Top of a waterproof model servo. Datum: case centre at the seam below, x towards the output, heights up. Case outline there 40.3×20.1. Gasket: 1.3 high, in a groove 0.7 wide, 1.5 deep, 38.7×18.5 outside. Screws: four, 2 mm thread-forming, at 35.9×15.7, tips 6.5 up. Shaft at x 10.1: 10 mm bearing, 8.9 to 11.9 up, 237 N at stall; O-ring 5.8×1 on a 5.99 journal above it; horn from 13.8 up. Pins, 2 mm: x −0.8, tip 11.3 up, in a 3.6 mm bush from 8.75 up, 200 N; x −10.1, tip 11.2, gear below 8.9, 70 N. Wheels inside: 17.2 across at x 10.1, to 6.0; 15.0 at x −0.8, to 8.7; 15.7 at x −10.1, to 1.4. The shaft's lug (3 wide, radius 7.3, to 8.6 up) must stop 95° either side of +x against 1.96 N m. Tray 1.4 up; grommet holes 4.4 on 49.5×10. Label on top, to lie sunk: 14.1×14.6, 0.15 thick, at x −10.4. IP67; 50,000 a year.

Bearing, bush, pin, seal and stops all need seats in one piece, and 50,000 a year pays for a mould that forms them together. PA6-GF30 is stiff enough and doesn't rust. The mould parts at the tabs' underside.

The roof is 1.5 mm thick. Bosses hang from it for the bearing and both pins, tied by 1 mm webs so that tooth forces reach the walls. The bearing's pocket is 9.94 mm for a light press. Above it a gland of 7.6 × 1.2 mm squeezes the O-ring by 18 %.

A tongue 0.6 wide and 0.5 high enters the groove and leaves the gasket 1.0 of its 1.3 mm. The room is eased to 17.55 mm round the large wheel. Two ledges meet the lug's flanks squarely and are cut back round the 15 mm wheel. The tabs are 2.3 mm thick, with a rib along each. Screw pilots of 1.7 mm run on upwards to core the thick corners.

The model, in CadQuery:

```python
"""Top case. Its z = 0 is the servo's base, 25.7 below the seam from which the brief counts."""

from math import acos, cos, radians, sqrt, tan
import cadquery as cq

LENGTH, WIDTH, HEIGHT = 40.7, 20.5, 39.5  # widest at the lower seam; the height counts the boss
CORNER_R = 1.2
DRAFT = 0.5
LOWER_SEAM, UPPER_SEAM, SEAM_EDGE = 5.3, 25.7, 0.1
TOP_Z = 38.1
BEVEL_W, BEVEL_H, BEVEL_R, BEVEL_BLEND = 1.9, 1.8, 0.3, 0.25
OUTPUT_X = 10.1
RING_D, RING_TOP_D, RING_WALL_H, RING_H = 15.2, 13.6, 0.4, 1.0
NOTCHES, NOTCH_D = 8, 2.4
BOSS_D = 10.6
TAB_Z, TAB_T, TAB_SPAN, TAB_W, TAB_R, TAB_FILLET = 27.1, 2.3, 54.3, 18.3, 1.8, 0.3
MOUNT_X, MOUNT_Y, MOUNT_D, MOUNT_SLOT = 49.5, 10, 4.4, 2.8
RIB_SPAN, RIB_W, RIB_H, RIB_FILLET = 49, 1.8, 1.0, 0.2
LABEL_X, LABEL_L, LABEL_W, LABEL_R, LABEL_T, LABEL_GAP = -10.4, 14.1, 14.6, 1.6, 0.15, 0.15
UPPER_JOINT = dict(length=38.7, width=18.5, motor_corner=5.6, output_corner=5.0)  # the groove's outer wall
JOINT_R = 2.5
GROOVE_W = 0.7
TONGUE_H = 0.5
TONGUE_PLAY = 0.05
SCREW_X, SCREW_Y = 35.9, 15.7
SCREW_D = 2
PILOT_D = 1.7
PILOT_DEPTH = 7.3
CORING_L = 2.7
ROOF_T = 1.5
ROOF_BEVEL = 1.0
WEB_T = 1.0
WEB_SPAN = 18.4
DECK_Z = 22.5
LEAD_IN = 0.2
PRESSURE_ANGLE = 20
MESH_2 = dict(module=0.3, pinion=11, wheel=51, centres=9.3, shift=0.4, topping=0, backlash=0.02)
MESH_3 = dict(module=0.4, pinion=10, wheel=36, centres=MESH_2["centres"], shift=0.45, topping=0.1, backlash=0.02)
MESH_4 = dict(module=0.5, pinion=10, wheel=33, centres=10.9, shift=0.5, topping=0.1, backlash=0.015)


def involute(angle):
    return tan(angle) - angle


def wheel_of(mesh):
    """Its shift is what the centre distance leaves."""
    teeth, pressure = mesh["pinion"] + mesh["wheel"], radians(PRESSURE_ANGLE)
    working = acos(mesh["module"] * teeth / 2 * cos(pressure) / mesh["centres"])
    both = teeth * (involute(working) - involute(pressure)) / (2 * tan(pressure))
    return dict(
        module=mesh["module"],
        teeth=mesh["wheel"],
        shift=round(both - mesh["shift"], 3),
        topping=mesh["topping"],
        backlash=mesh["backlash"],
    )


def tip_d(gear):
    return gear["module"] * (gear["teeth"] + 2 * (gear["shift"] + 1 - gear["topping"]))


CENTRE_X = OUTPUT_X - MESH_4["centres"]
FAR_X = CENTRE_X - MESH_3["centres"]
WHEEL_1_T, WHEEL_2_T, WHEEL_3_T, OUTPUT_T = 1.0, 1.3, 2.2, 4.3
WHEEL_GAP, OUTPUT_GAP, TIP_GAP, OUTPUT_ROOM_D = 0.3, 0.5, 0.2, 17.55
END_PLAY, EDGE = 0.05, 0.1  # the end play is that of each thrust face
WIDE_END_PLAY = 0.1  # at both ends of the second gear, and between the first and the third
PIN_D = 2
CENTRE_PIN_L = 14
FAR_PIN_L = 10
PIN_END_PLAY = 0.3
PIN_ROOM_D = 2.03
BUSH_D, BUSH_L, BUSH_BOSS_D, BUSH_PROUD, BUSH_FLOOR, BUSH_PRESS = 3.6, 1.45, 5.4, 0.2, 0.5, 0.04
BUSH_Z = DECK_Z + BUSH_FLOOR
GEAR_1_Z = BUSH_Z + BUSH_L + END_PLAY
GEAR_2_Z = GEAR_1_Z + WHEEL_1_T + WHEEL_GAP
OUTPUT_Z = GEAR_2_Z + WHEEL_2_T + WHEEL_GAP
WHEEL_3_Z = OUTPUT_Z + OUTPUT_T + OUTPUT_GAP
TRAIN_TOP = WHEEL_3_Z + WHEEL_3_T
PINION_2_Z = 29.3
PINION_2_L = 5.3
FAR_PIN_Z = 26.9
FAR_BOSS_D = 4.2
UPPER_BEARING = (6, 10, 3)
POCKET_PRESS = 0.06
UPPER_BEARING_Z = TRAIN_TOP + TIP_GAP
SHOULDER_D = 6.5
BEARING_BOSS_D = 12.6
SEAL_GLAND_D = 7.6
SEAL_GLAND_H = 1.2
SHAFT_HOLE_D = 6.3
STOP_ANGLE = 95
LUG_W = 3.0
STOP_W = 3.4


def up(z, x=0):
    return cq.Workplane("XY", origin=(x, 0, z))


def down(z, x=0):
    return cq.Workplane(cq.Plane(origin=(x, 0, z), xDir=(1, 0, 0), normal=(0, 0, -1)))


def lean(height):
    """What the draft takes off a width over this height."""
    return 2 * height * tan(radians(DRAFT))


def rounded_rect(length, width, radius):
    return cq.Sketch().rect(length, width).vertices().fillet(radius).reset()


def case_outline(rise):
    """The case's section, so far along its drafted walls from the lower seam."""
    return rounded_rect(LENGTH - lean(rise), WIDTH - lean(rise), CORNER_R - lean(rise) / 2)


def joint_outline(joint, inset):
    """A line that follows a gasket's groove, which passes inside the corner screws."""
    outline = cq.Sketch().rect(joint["length"] - 2 * inset, joint["width"] - 2 * inset)
    for end, corner in (("<X", joint["motor_corner"]), (">X", joint["output_corner"])):
        outline = outline.reset().vertices(end).chamfer(corner - inset * (2 - sqrt(2)))
    return outline.reset().vertices().fillet(JOINT_R - inset).reset()


def tongue(joint):
    """It hangs below z = 0."""
    inside = up(0).placeSketch(joint_outline(joint, GROOVE_W - TONGUE_PLAY)).extrude(-TONGUE_H)
    return (
        up(0)
        .placeSketch(joint_outline(joint, TONGUE_PLAY))
        .extrude(-TONGUE_H)
        .cut(inside)
        .faces("<Z")
        .edges()
        .chamfer(EDGE)
    )


def half_section(*corners):
    """The section of a turned piece, from (diameter, z) corners."""
    return cq.Workplane("XZ").polyline([(d / 2, z) for d, z in corners]).close()


def bush_socket():
    """What is cored out for a bush, below z = 0."""
    d, depth = BUSH_D - BUSH_PRESS, BUSH_L - BUSH_PROUD
    return half_section((0, 0), (d + 2 * EDGE, 0), (d, -LEAD_IN), (d, -depth), (0, -depth)).revolve()


seam = UPPER_SEAM - LOWER_SEAM
bevel_z, roof_z, stop_z = TOP_Z - BEVEL_H, TOP_Z - ROOF_T, OUTPUT_Z + OUTPUT_T + WHEEL_GAP
shoulder = seam + bevel_z - TAB_Z
bearing_top = UPPER_BEARING_Z + UPPER_BEARING[2]
bush_z = TRAIN_TOP + END_PLAY
far_z = PINION_2_Z + PINION_2_L + WIDE_END_PLAY

# Shell with its bevelled top; its broken edge marks the upper seam
parting = case_outline(seam)
top_outline = rounded_rect(
    LENGTH - lean(shoulder) - 2 * BEVEL_W, WIDTH - lean(shoulder) - 2 * BEVEL_W, BEVEL_R
)
bevel = (
    up(bevel_z)
    .placeSketch(case_outline(shoulder), top_outline.moved(cq.Location(cq.Vector(0, 0, BEVEL_H))))
    .loft(ruled=True)
)
case = (
    up(TAB_Z)
    .placeSketch(parting)
    .extrude(UPPER_SEAM - TAB_Z)
    .faces("<Z")
    .edges()
    .chamfer(SEAM_EDGE)
    .union(up(TAB_Z).placeSketch(parting).extrude(bevel_z - TAB_Z, taper=DRAFT))
    .union(bevel)
    .edges()
    .filter(lambda e: abs(e.Center().z - bevel_z) < EDGE or e.Center().z > TOP_Z - EDGE)
    .fillet(BEVEL_BLEND)
)

# Mounting tabs with open holes, root fillets and ribs
tabs = (
    rounded_rect(TAB_SPAN, TAB_W, TAB_R)
    .rarray(MOUNT_X, MOUNT_Y, 2, 2)
    .circle(MOUNT_D / 2, mode="s")
    .reset()
    .rarray(TAB_SPAN, MOUNT_Y, 2, 2)
    .rect(TAB_SPAN - MOUNT_X, MOUNT_SLOT, mode="s")
    .reset()
)
case = (
    case.union(up(TAB_Z).placeSketch(tabs).extrude(TAB_T))
    .edges("|Y")
    .filter(lambda e: abs(e.Center().z - TAB_Z - TAB_T) < EDGE and abs(e.Center().x) < LENGTH / 2)
    .fillet(TAB_FILLET)
)
rib = up(TAB_Z + TAB_T).slot2D(RIB_SPAN, RIB_W).extrude(RIB_H).faces(">Z").edges().fillet(RIB_FILLET)
case = case.union(rib)

# Notched ring and boss round the output
ring = (
    half_section((0, 0), (RING_D, 0), (RING_D, RING_WALL_H), (RING_TOP_D, RING_H), (BOSS_D, RING_H),
                 (BOSS_D, HEIGHT - TOP_Z), (0, HEIGHT - TOP_Z))
    .revolve()
    .faces(">Z")
    .edges()
    .fillet(EDGE)
    .cut(up(0).polarArray(RING_D / 2, 0, 360, NOTCHES).circle(NOTCH_D / 2).extrude(RING_H))
)
case = case.union(ring.translate((OUTPUT_X, 0, TOP_Z)))

# Recess for the label
label = rounded_rect(LABEL_L + 2 * LABEL_GAP, LABEL_W + 2 * LABEL_GAP, LABEL_R + LABEL_GAP)
case = case.cut(down(TOP_Z, LABEL_X).placeSketch(label).extrude(LABEL_T))

# Gear room with the tongue round it, both eased for the output wheel
room = (
    up(UPPER_SEAM)
    .placeSketch(joint_outline(UPPER_JOINT, GROOVE_W - TONGUE_PLAY))
    .extrude(roof_z - UPPER_SEAM, taper=DRAFT)
    .faces(">Z")
    .edges()
    .chamfer(ROOF_BEVEL)
)
depth = stop_z - UPPER_SEAM + TONGUE_H
output_room = cq.Solid.makeCone(
    (OUTPUT_ROOM_D + lean(depth)) / 2, OUTPUT_ROOM_D / 2, depth, cq.Vector(OUTPUT_X, 0, stop_z - depth)
)
case = case.cut(room).union(tongue(UPPER_JOINT).translate((0, 0, UPPER_SEAM))).cut(cq.Workplane(obj=output_room))

# Bosses for the bearing and both pins, tied by webs
for x, d, z in (
    (OUTPUT_X, BEARING_BOSS_D, UPPER_BEARING_Z + EDGE),
    (CENTRE_X, BUSH_BOSS_D, bush_z + BUSH_PROUD),
    (FAR_X, FAR_BOSS_D, far_z),
):
    case = case.union(up(z, x).circle(d / 2).extrude(roof_z - z))
case = case.union(
    down(roof_z, (FAR_X + OUTPUT_X) / 2).rect(OUTPUT_X - FAR_X, WEB_T).extrude(ROOF_T)
).union(
    down(roof_z).pushPoints([(FAR_X, 0), (CENTRE_X, 0)]).rect(WEB_T, WEB_SPAN).extrude(ROOF_T)
)

# Two stops, each square to the flank of the output's lug and clear of the third wheel
stop_l = UPPER_JOINT["width"] / 2 - SHOULDER_D / 2 - 1
stop_y = (LUG_W - lean(roof_z - stop_z) + STOP_W) / 2
stops = (
    cq.Sketch()
    .push([
        cq.Location(cq.Vector(0, 0, 0), cq.Vector(0, 0, 1), side * STOP_ANGLE)
        * cq.Location(cq.Vector((UPPER_JOINT["width"] - stop_l) / 2, side * stop_y, 0))
        for side in (1, -1)
    ])
    .rect(stop_l, STOP_W)
    .reset()
    .push([(-MESH_4["centres"], 0)])
    .circle(tip_d(wheel_of(MESH_3)) / 2 + TIP_GAP, mode="s")
    .reset()
)
case = case.union(down(roof_z, OUTPUT_X).placeSketch(stops).extrude(roof_z - stop_z, taper=DRAFT))

# Bearing pocket, O-ring gland and shaft hole
pocket = UPPER_BEARING[1] - POCKET_PRESS
mouth = pocket + 3 * LEAD_IN
seat = half_section(
    (0, stop_z), (mouth, stop_z), (mouth, UPPER_BEARING_Z + EDGE), (pocket, UPPER_BEARING_Z + EDGE + 2 * LEAD_IN),
    (pocket, bearing_top), (SEAL_GLAND_D + 2 * EDGE, bearing_top), (SEAL_GLAND_D, bearing_top + LEAD_IN),
    (SEAL_GLAND_D, bearing_top + SEAL_GLAND_H), (SHAFT_HOLE_D, bearing_top + SEAL_GLAND_H),
    (SHAFT_HOLE_D, HEIGHT), (0, HEIGHT),
).revolve()
case = case.cut(seat.translate((OUTPUT_X, 0, 0)))

# Pin sockets, and screw pilots that run on to core the corners
socket = bush_socket().rotate((0, 0, 0), (1, 0, 0), 180).translate((CENTRE_X, 0, bush_z + BUSH_PROUD))
pin_room = (
    up(bush_z + BUSH_PROUD, CENTRE_X)
    .circle(PIN_ROOM_D / 2)
    .extrude(BUSH_Z + CENTRE_PIN_L + PIN_END_PLAY - bush_z - BUSH_PROUD)
)
coring = cq.Solid.makeCone(PILOT_D / 2, PILOT_D / 2 - EDGE, CORING_L)
corings = (
    up(UPPER_SEAM + PILOT_DEPTH)
    .rarray(SCREW_X, SCREW_Y, 2, 2)
    .eachpoint(lambda loc: coring.moved(loc), True)
)
case = (
    case.cut(socket)
    .cut(pin_room)
    .copyWorkplane(down(far_z, FAR_X))
    .cskHole(PIN_D, PIN_D + 2 * LEAD_IN, 90, FAR_PIN_Z + FAR_PIN_L + PIN_END_PLAY - far_z)
    .copyWorkplane(down(UPPER_SEAM))
    .rarray(SCREW_X, SCREW_Y, 2, 2)
    .cskHole(PILOT_D, SCREW_D, 60, PILOT_DEPTH)
    .cut(corings)
)

result = case
```
